- A welding robot's forearm body; it swings on the elbow, 850 mm from the shoulder, which must carry its weight.
- Datum: elbow axis Y, X forward, Z up, mm.
- y −127: reducer, spigot 198, twelve M10 on 218. y 60: its motor, pilot 180, four M12 on 215. Oil between them.
- x 350, z 145: wrist, spigot 158, eight M8 on 184. Its drive shafts run back along z 145 to a 68 × 15 bearing at x −281.
- x −340: motor plate 338 × 158, six M8, two 6 mm dowels; two belts run in front of it.
- Stop buffers on the reducer side, 164 from the axis, at 0° and 38° up: 24 kN each.
- Hose bar: two M8 at x 200, y ±45, z 272. Fibre bracket: two M6 at x 276 and 308, y 108, z 145.
- Pad on top for added loads: four M8, 150 × 64 apart, round x −205, y 0, z 262.
- Below: cable splitter, M8 at x −250, z 46. Zeroing post: 12 mm bore beside the reducer, z −119.
- Peak elbow torque 4,000 N m. Spatter. 400 yearly.

Weight at the elbow loads the shoulder, so this is A356 aluminium in the T6 temper. Sand casting with two cores suits 400 a year and a shape that is hollow twice over.

One core makes the oil room between reducer and motor. The other makes the dry tunnel for the shafts, and 11.6 mm of metal or more parts the two. The oil room's roof is flat under the shafts, so they pass above it. The outer walls are 10 mm.

The body is round and 206 mm wide at the nose, and spreads to about 340 mm at the back for the motor plate. A cross wall there holds the shaft bearing and closes off the belt room. Two 40 mm side windows let a finger or a gauge reach the belts.

Ribs run from the buffer pads into the body, because 24 kN lands there. A scoop in the left side clears the motor.

The motor's four M12 holes are drilled only 21 mm deep and threaded 17 with a bottoming tap, because the oil room begins 27 mm under the motor's face. Threaded 19 mm deep, with the usual three pitches of drilled hole beyond, they would go 26 mm in with the drill's point. The 1 mm left is less than a sand core may shift, and oil would then creep out past the screws. The screws reach 16 mm in, and 4 mm of metal stays under the drill's point.

The nose is machined first, and the reducer's and motor's seats are probed from it.

The part in build123d (millimetres):

```python
"""Arm housing."""

import math
from bisect import bisect
from functools import cache
from itertools import accumulate
from types import SimpleNamespace as Sizes
from build123d import *

def polar(r, degrees):
    return r * math.cos(math.radians(degrees)), r * math.sin(math.radians(degrees))


def ring(diameter, count, start=0):
    return [polar(diameter / 2, start + 360 * k / count) for k in range(count)]


def corners(long, wide, u=0, v=0):
    return [(u + a * long / 2, v + b * wide / 2) for a, b in ((1, 1), (-1, 1), (-1, -1), (1, -1))]


ELBOW_OFFSET = 145
PITCH = {3: 0.5, 4: 0.7, 5: 0.8, 6: 1, 8: 1.25, 10: 1.5, 12: 1.75, 16: 2, 20: 2.5}
DRILL_POINT = 140
STOCK = 3  # on the machined faces of castings
DRAFT = 0.035  # 2 degrees
LEAD_IN, RAMP = 0.5, 30  # a seat that an O-ring enters has a ramp of so many degrees
PRESS = 0.02
BEARING_FIT = 0.01
MAIN_MOTOR = Sizes(flange=192, plate=14, square=172, corner=95, length=245, pilot=180, play=0.1, pilot_high=4, circle=215, screw=12, hole=14, shaft=32, shaft_long=58,
                   key=(8, 45), stator=156, rotor=90, journal=40, bearing=(80, 18))
ELBOW_REDUCER = Sizes(flange=238, plate=20, circle=218, screws=12, screw=10, case=198, back=-52, front=32, output=168, face=48,
                      out_circle=120, out_screws=9, out_screw=12, bore=52, cranks=50)
A4_REDUCER = Sizes(flange=158, plate=-10, circle=146, screws=8, screw=6, case=130, back=-10, front=52, output=110, face=74,
                   out_circle=86, out_screws=8, out_screw=8, grip=36, bore=58, races=(-3, 38), eccentric=24, seals=(-10,), input_seals=(-8, 44), input_seal=68)
INPUT_SEAL = Sizes(d=60, wide=8, floor=21)  # under the motor's face
ARM_FRONT, ARM_REAR, ARM_WALL, A3_FACE, A3_MOTOR_Y = 350, -340, 10, -127, 60
ARM_ROWS = [(-342, 56, 216, 170, 4.5), (-280, 52, 226, 163, 4.2), (-180, 44, 244, 138, 3.2), (-60, 36, 254, 113, 2.5), (100, 36, 254, 104, 2.2), (250, 41, 249, 103, 2), (353, 42, 248, 103, 2)]
BELT_WALL = (-284, -262)
NOSE_COLLAR = Sizes(rear=ARM_FRONT - 50, long=28, bore=142, aside=-3)  # inside the nose, behind its seat; it thickens toward the riser
ARM_BELT_SPAN = 112.5
MOTOR_DROP = 17
MOTOR_OUT = math.sqrt(ARM_BELT_SPAN ** 2 - MOTOR_DROP ** 2)
WRIST_MOTORS = {"A4": (MOTOR_OUT, ELBOW_OFFSET - MOTOR_DROP), "A5": (-MOTOR_OUT, ELBOW_OFFSET - MOTOR_DROP), "A6": (0, ELBOW_OFFSET)}  # y, z
LOAD_PAD, BAR_PAD = Sizes(x=-205, z=262, long=190, wide=100, screws=corners(150, 64)), Sizes(x=200, z=272, long=50, wide=130, screws=[(0, -45), (0, 45)])
A3_BUFFERS, A3_BUFFER_R = (0, 38), 164
FIBRE_PAD = Sizes(x=292, y=108, screws=[(-16, 0), (16, 0)])
BELT_WINDOW = Sizes(x=-310, y=171, d=40)  # for guiding a belt on and measuring its tension
WRIST_CIRCLE = 184
A4_BEARING = BELT_WALL[0] + STOCK
POST = Sizes(d=18, spigot=12, axis=26, high=35, flat=6.5, reach=20)
WAYS = {"+X": (1, 0, 0), "-X": (-1, 0, 0), "+Y": (0, 1, 0), "-Y": (0, -1, 0), "+Z": (0, 0, 1), "-Z": (0, 0, -1)}


def facing(way, x=0, y=0, z=0):
    """The plane through a point that looks that way; its first axis is X, or Y if it looks along X."""
    return Plane((x, y, z), x_dir=WAYS["+Y" if "X" in way else "+X"], z_dir=WAYS[way])


def chain(arcs):
    """The face inside a round of corners, each one point or the three points of an arc."""
    edges = []
    for this, following in zip(arcs, arcs[1:] + arcs[:1]):
        if len(this) == 3:
            edges.append(Edge.make_three_point_arc(*this))
        if (this[-1] - following[0]).length > 1e-6:
            edges.append(Edge.make_line(this[-1], following[0]))
    return Face(Wire(edges))


def outline(points):
    """The face inside corners (u, v), or (u, v, radius) where they are rounded."""
    arcs = []
    for k, point in enumerate(points):
        here = Vector(*point[:2])
        if len(point) == 2 or not point[2]:
            arcs.append([here])
            continue
        back, on = ((Vector(*points[i % len(points)][:2]) - here).normalized() for i in (k - 1, k + 1))
        half = math.acos(back.dot(on)) / 2
        leg, bulge = point[2] / math.tan(half), point[2] / math.sin(half) - point[2]
        arcs.append([here + back * leg, here + (back + on).normalized() * bulge, here + on * leg])
    return chain(arcs)


def oblong(long, wide, radius=0, u=0, v=0):
    return outline([(*corner, radius) for corner in corners(long, wide, u, v)])


def disc(d, u=0, v=0):
    return Face(Wire.make_circle(d / 2, Plane((u, v, 0))))


def belted(circles, more=0):
    """The face inside a band that runs anticlockwise round circles (u, v, radius); a circle with a negative radius presses it in from outside."""
    normals = [math.degrees(math.atan2(b[1] - a[1], b[0] - a[0]) - math.acos((a[2] - b[2]) / math.dist(a[:2], b[:2]))) for a, b in zip(circles, circles[1:] + circles[:1])]
    sweeps = [(normals[k - 1], (normals[k] - normals[k - 1]) % 360 - 360 * (circle[2] < 0)) for k, circle in enumerate(circles)]
    return chain([[Vector(u, v) + Vector(*polar(r + more, start + turn * part)) for part in (0, 0.5, 1)] for (u, v, r), (start, turn) in zip(circles, sweeps)])


def turned(profile, plane=Plane.XY, mode=Mode.ADD):
    """Revolves corners (radius, height) about the plane's normal."""
    revolve(plane.location * (Plane.XZ * outline(profile)), Axis(plane.origin, plane.z_dir), mode=mode)


def raised(face, plane, high, mode=Mode.ADD):
    extrude(plane * face, abs(high), dir=plane.z_dir * math.copysign(1, high), mode=mode)


def lofted(plane, levels, ruled=True, mode=Mode.ADD):
    """Lofts through (height above the plane, face)."""
    add(Solid.make_loft([(plane.offset(high) * face).outer_wire() for high, face in levels], ruled), mode=mode)


def cut_of(kind, plane, depth, spots=((0, 0),), repeat=1, point=DRILL_POINT, **sizes):
    return Sizes(kind=kind, plane=plane, depth=depth, spots=list(spots), repeat=repeat, point=point, **sizes)


def tapped(plane, spots, m, depth):
    return cut_of("tap", plane, depth, spots, d=m, drill=m - PITCH[m], drill_depth=depth + 3 * PITCH[m])


def drilled(plane, spots, d, depth, reamed=False):
    return cut_of("ream" if reamed else "drill", plane, depth, spots, d=d, drill=round(d - 0.2, 1) if reamed else d, drill_depth=depth + reamed)


def seat(plane, d, depth, spots=((0, 0),), fit=False, cored=0, above=0, ramp=0):
    """A round recess with a flat floor. A fit has a lead-in, or a ramp so wide for an O-ring; cored is the hole that is there before; above is the stock over the plane."""
    return cut_of("seat", plane, depth, spots, d=d, fit=fit, cored=cored, above=above, lead=ramp or LEAD_IN, slope=RAMP if ramp else 45)


def faced(plane, face, above=STOCK + 1):
    """A flat that is open all round."""
    return cut_of("face", plane, 0, face=face, above=above)


def pocket(plane, face, depth, cutter, above=0, repeat=1):
    return cut_of("pocket", plane, depth, face=face, cutter=cutter, above=above, repeat=repeat)


def machined(cuts):
    """Takes the holes, seats, flats and pockets out of the piece."""
    for cut in cuts:
        if cut.kind in ("face", "pocket"):
            tool = Solid.extrude(Pos(0, 0, -cut.depth) * cut.face, (0, 0, cut.depth + cut.above))
            add([cut.plane.location * Rot(0, 0, 360 * k / cut.repeat) * tool for k in range(cut.repeat)], mode=Mode.SUBTRACT)
            continue
        r = cut.d / 2
        if cut.kind == "seat":
            mouth = [(r, -cut.lead / math.tan(math.radians(cut.slope))), (r + cut.lead, 0)] if cut.fit else [(r, cut.above)]
            profile = [(0, -cut.depth), (r, -cut.depth), *mouth, (0, mouth[-1][1])]
        else:
            core = cut.drill / 2
            tip = cut.drill_depth + core / math.tan(math.radians(cut.point / 2))
            step = [(core, -cut.depth), (r, -cut.depth)] if core < r else []
            profile = [(0, -tip), (core, -cut.drill_depth), *step, (r, 0), (0, 0)]
        tool = Solid.revolve(Plane.XZ * outline(profile), 360, Axis.Z)
        add([cut.plane.location * Pos(*spot) * tool for spot in cut.spots], mode=Mode.SUBTRACT)


def annulus(outer, inner):
    return Face(Wire.make_circle(outer / 2), [Wire.make_circle(inner / 2)])


def cross_section(x, y0, y1, z0, z1, n, mid, slope):
    """The outline across X at x: y0 to y1 wide at height mid, z0 to z1 high. n, above and below: 2 an ellipse, 6 nearly square. Both halves lean in by slope."""
    y, half, edges = (y0 + y1) / 2, (y1 - y0) / 2, []
    for high, power in zip((z1 - mid, z0 - mid), n):
        lean = min(slope * abs(high), 0.6 * half)
        turns = [k * math.pi / 400 for k in range(401)]
        rise = [abs(math.sin(t)) ** (2 / power) if 0 < k < 400 else 0 for k, t in enumerate(turns)]
        fine = [Vector(x, y + (half - lean * r) * math.copysign(abs(math.cos(t)) ** (2 / power), math.cos(t)), mid + high * r) for t, r in zip(turns, rise)]
        run = [0, *accumulate((b - a).length for a, b in zip(fine, fine[1:]))]
        spots = [(bisect(run, s := run[-1] * k / 12) - 1, s) for k in range(1, 12)]
        points = [fine[0], *(fine[i] + (fine[i + 1] - fine[i]) * ((s - run[i]) / (run[i + 1] - run[i])) for i, s in spots), fine[-1]]
        ways = [Vector(0, -lean, way * high).normalized() * (run[-1] / 12) for way in (1, -1)]
        edges.append(Edge.make_spline(points, ways, parameters=list(range(13)), scale=False))
    return Wire(edges)


def even(rows, count):
    """Rows at even steps, on curves that pass through the given ones and never overshoot them."""
    flat = [(*r[:5], *r[5], r[6]) for r in rows]
    steps = [math.hypot(b[0] - a[0], max(abs(v - u) for u, v in zip(a[1:5], b[1:5]))) for a, b in zip(flat, flat[1:])]
    rates = [[(v - u) / h for u, v in zip(a, b)] for a, b, h in zip(flat, flat[1:], steps)]
    slopes = [rates[0], *([2 * p * q / (p + q) if p * q > 0 else 0 for p, q in zip(a, b)] for a, b in zip(rates, rates[1:])), rates[-1]]
    out = []
    for i in range(count):
        s, k = i * sum(steps) / (count - 1), 0
        while k < len(steps) - 1 and s > steps[k]:
            s, k = s - steps[k], k + 1
        t, h = s / steps[k], steps[k]
        r = [(1 + 2 * t) * (1 - t) ** 2 * a + t * (1 - t) ** 2 * h * p + t * t * (3 - 2 * t) * b + t * t * (t - 1) * h * q
             for a, b, p, q in zip(flat[k], flat[k + 1], slopes[k], slopes[k + 1])]
        out.append((*r[:5], (r[5], r[6]), r[7]))
    return out


def flowing(rows, plane, count):
    """A smooth solid along the plane's X through rows (x, y0, y1, z0, z1, n, mid), with draft to both sides of mid."""
    rows = even(rows, count)
    near = [(rows[max(k - 1, 0)], rows[min(k + 1, count - 1)]) for k in range(count)]
    steep = [min(math.hypot(1, max(abs(b[1] - a[1]), abs(b[2] - a[2])) / (b[0] - a[0])), 4) for a, b in near]
    return Solid.make_loft([plane * cross_section(*row, DRAFT * s) for row, s in zip(rows, steep)])


def case_spots(r):
    return ring(r.circle, r.screws, 180 / r.screws)


def motor_spots(m):
    return ring(m.circle, 4, 45)


def motor_seat(plane, cored):
    m = MAIN_MOTOR
    return [pocket(plane, oblong(m.flange + 4, m.flange + 4, 36), 0, 20, above=STOCK + 1), seat(plane, m.pilot, m.pilot_high + 1, fit=True, cored=cored),
            cut_of("tap", plane, 17, motor_spots(m), d=m.screw, drill=m.screw - PITCH[m.screw], drill_depth=21)]  # for a bottoming tap; 4 mm of metal stays over the oil room


def input_seal_seat(plane, start, cored=0):
    return seat(plane.offset(-start), INPUT_SEAL.d, INPUT_SEAL.floor - start, fit=True, cored=cored)


def post_hole(plane, depth=POST.spigot + 0.5):
    return cut_of("ream", plane, depth, d=POST.spigot, drill=POST.spigot - 0.2, drill_depth=depth + 0.5, point=118)


def case_seat(plane, r, depth, thread):
    return [seat(plane, r.case, depth, fit=True, cored=r.case - 16, ramp=1.5), tapped(plane, case_spots(r), r.screw, thread)]


def buffer_spots(radius, angles):
    return [polar(radius + side * 12, angle) for angle in angles for side in (-1, 1)]


def buffer_rib(plane, radius, angle, high, aside=0):
    """The rib that carries a stop buffer: from the parting up to the joint's face, and fading out on the other side."""
    pad = lambda more, inward=0: Rot(0, 0, angle) * oblong(90 + 2 * more, 32 + abs(aside) + 2 * more, 12 + more, radius - 17 - inward, aside / 2)
    lofted(plane, [(-45, pad(0, 52)), (0, pad(0.6 * DRAFT * high)), (high, pad(0))])


A3_GAUGE = Plane((0, -112, -119), x_dir=WAYS["+Y"], z_dir=WAYS["-Z"])  # on the arm
WRIST_SCREWS = ring(WRIST_CIRCLE, 8, 22.5)
A3_CASE, A3_MOTOR = facing("-Y", y=A3_FACE), facing("+Y", y=A3_MOTOR_Y)
A4_LINE = facing("+X", z=ELBOW_OFFSET)
ARM_NOSE, ARM_BACK = A4_LINE.offset(ARM_FRONT), facing("-X", ARM_REAR, 0, ELBOW_OFFSET)
MOTOR_SPOTS = {axis: (y, ELBOW_OFFSET - z) for axis, (y, z) in WRIST_MOTORS.items()}  # on the arm's back
PLATE_SCREWS = [(side * y, v) for y, v in ((100, -48), (58, -55), (50, 73)) for side in (1, -1)]
FIBRE_FACE = facing("+Y", FIBRE_PAD.x, FIBRE_PAD.y, ELBOW_OFFSET)
BELT_FACES = [facing(way, BELT_WINDOW.x, side * BELT_WINDOW.y, WRIST_MOTORS["A4"][1] + 11) for way, side in (("+Y", 1), ("-Y", -1))]
PLATE_DOWELS = [(-79, -52), (79, -52)]
A3_OIL = [tapped(plane, [(0, 0)], 8, 20) for plane in (facing("-Z", 0, -20, -132), facing("-X", -132, -20))]  # drain and fill
WALL_HOLES = drilled(facing("-X", BELT_WALL[0], 0, ELBOW_OFFSET), ring(120, 2), 8, 24)  # hold the casting on the mill
ARM_SPLITTER = facing("-Z", -250, 0, 46)


def arm_beam(wall):
    rows = [(x, low + wall, top - wall, wall - half, half - wall, (n, n), 0) for x, low, top, half, n in ARM_ROWS]
    return flowing(rows, Plane.XZ, 20)


def elbow_web(wall):
    """The gusset between the barrel round A3 and the underside of the arm."""
    gusset = lambda toe, nose: outline([(0, 0), (toe - wall, wall - toe), (nose - wall, 72 + wall), (0, 110)])
    lofted(Plane.XZ, [(wall - 58, gusset(82, 178)), (0, gusset(92, 250)), (58 - wall, gusset(82, 178))])


def elbow_gear_room(wall):
    """The belly of the barrel; it is flat under the wrist's shafts."""
    with BuildPart() as room:
        turned([(0, -62 - wall), (116 + wall, -62 - wall, 10), (116 + wall, 33 + wall, 10), (0, 33 + wall)], facing("+Y"))
        split(bisect_by=Plane.XY.offset(92 + 1.6 * wall), keep=Keep.BOTTOM)
    return room.part


@cache
def arm_outside():
    with BuildPart() as part:
        add(arm_beam(0))
        turned([(0, A3_FACE - STOCK), (120, A3_FACE - STOCK), (122, -75, 3), (128, -75, 3), (132, 0), (128, A3_MOTOR_Y + 12), (0, A3_MOTOR_Y + 12)], facing("+Y"))
        elbow_web(0)
        for angle in A3_BUFFERS:
            buffer_rib(Plane.XZ, A3_BUFFER_R, angle, STOCK - A3_FACE)
        for pad in (LOAD_PAD, BAR_PAD):
            side = lambda more: oblong(pad.long + 2 * more, 70 + 2 * more, 4, pad.x, pad.z + STOCK - 35)
            lofted(Plane.XZ, [(-pad.wide / 2, side(0)), (0, side(2)), (pad.wide / 2, side(0))])
        boss = lambda more: oblong(32 + 2 * more, 20 + 2 * more, 4, ARM_SPLITTER.origin.X, ARM_SPLITTER.origin.Z - STOCK + 10)
        lofted(Plane.XZ, [(-15, boss(0)), (0, boss(0.6)), (15, boss(0))])
        lofted(FIBRE_FACE, [(-14, oblong(70, 42, 14)), (STOCK, oblong(62, 34, 10))])
        for face in BELT_FACES:
            turned([(0, -16), (29, -16), (26, STOCK), (0, STOCK)], face)
        # The scoop that clears the A3 motor
        turned([(0, -11), (68, -11, 4), (74, STOCK), (130, STOCK, 4), (156, 80), (0, 80)], A3_MOTOR, Mode.SUBTRACT)
    return part.part


def belt_room():
    return belted([(*spot, 40) for spot in MOTOR_SPOTS.values()]) + belted([(0, -18, 40), (0, 40, 36)])


@cache
def arm_rooms():
    with BuildPart() as hollow:
        add(arm_beam(ARM_WALL))
        elbow_web(ARM_WALL)
        add(elbow_gear_room(12), mode=Mode.SUBTRACT)
        raised(disc(500), A4_LINE.offset(BELT_WALL[1]), NOSE_COLLAR.rear - BELT_WALL[1], Mode.INTERSECT)
        turned([(0, -140), (121, -140), (121, -90), (108, -70), (108, 10), (122, 28), (139, 54), (168, 140), (0, 140)], facing("+Y"), Mode.SUBTRACT)
        r = A4_REDUCER.flange / 2 - STOCK
        turned([(0, BELT_WALL[0] - 10), (27, BELT_WALL[0] - 10), (27, 200), (r, 280), (r, ARM_FRONT + 60), (0, ARM_FRONT + 63)], A4_LINE)
        raised(disc(2 * r + 10) - disc(NOSE_COLLAR.bore, NOSE_COLLAR.aside), A4_LINE.offset(NOSE_COLLAR.rear), NOSE_COLLAR.long, Mode.SUBTRACT)
        raised(belt_room(), ARM_BACK.offset(40), ARM_REAR - 40 - BELT_WALL[0])
    with BuildPart() as gear_room:
        r = ELBOW_REDUCER.case / 2 - STOCK
        turned([(0, -175), (r - 2, -175), (r, A3_FACE - STOCK), (r, 5), (84, 25), (80, 36, 6), (0, 36)], facing("+Y"))
        add(elbow_gear_room(0))
    return [hollow.part, gear_room.part]


@cache
def arm_cuts():
    bearing = facing("-X", A4_BEARING, 0, ELBOW_OFFSET)
    cuts = [faced(A3_CASE, belted([(0, 0, 124), *((*polar(175, angle), 34) for angle in A3_BUFFERS)])), *case_seat(A3_CASE, ELBOW_REDUCER, 54, 29),
            tapped(A3_CASE, buffer_spots(A3_BUFFER_R, A3_BUFFERS), 10, 20), *motor_seat(A3_MOTOR, 130), input_seal_seat(A3_MOTOR, 11),
            seat(A3_MOTOR.offset(-INPUT_SEAL.floor), ELBOW_REDUCER.bore, 5), *A3_OIL, cut_of("ream", ARM_BACK, 12, PLATE_DOWELS, d=6 - PRESS, drill=5.8, drill_depth=12, point=118),
            faced(FIBRE_FACE, oblong(68, 40, 10)), tapped(FIBRE_FACE, FIBRE_PAD.screws, 6, 18),
            *(cut for face in BELT_FACES for cut in (faced(face, disc(58)), seat(face, BELT_WINDOW.d, 38, fit=True))),
            pocket(A3_CASE, oblong(70, 24, 11, 0, A3_GAUGE.origin.Z - 12), 26, 20, above=1), post_hole(A3_GAUGE),
            faced(ARM_NOSE, annulus(212, 146), 2 * STOCK), seat(ARM_NOSE, A4_REDUCER.flange, 20, fit=True, cored=150), tapped(ARM_NOSE, WRIST_SCREWS, 8, 24),
            faced(ARM_BACK, oblong(346, 168, 20, 0, 9), 2 * STOCK), tapped(ARM_BACK, PLATE_SCREWS, 8, 16),
            seat(bearing, 76, 0, cored=54, above=STOCK + 1), seat(bearing, 68 - BEARING_FIT, 15, fit=True, cored=54),
            faced(ARM_SPLITTER, oblong(40, 36, 5)), tapped(ARM_SPLITTER, [(0, 0)], 8, 19)]
    for pad in (LOAD_PAD, BAR_PAD):
        top = facing("+Z", pad.x, 0, pad.z)
        cuts += [faced(top, oblong(pad.long + 10, pad.wide + 6, 5), above=STOCK + 3), tapped(top, pad.screws, 8, 18)]
    return cuts


with BuildPart() as part:
    add(arm_outside())
    add(arm_rooms(), mode=Mode.SUBTRACT)
    machined([WALL_HOLES, *arm_cuts()])

result = part.part
```
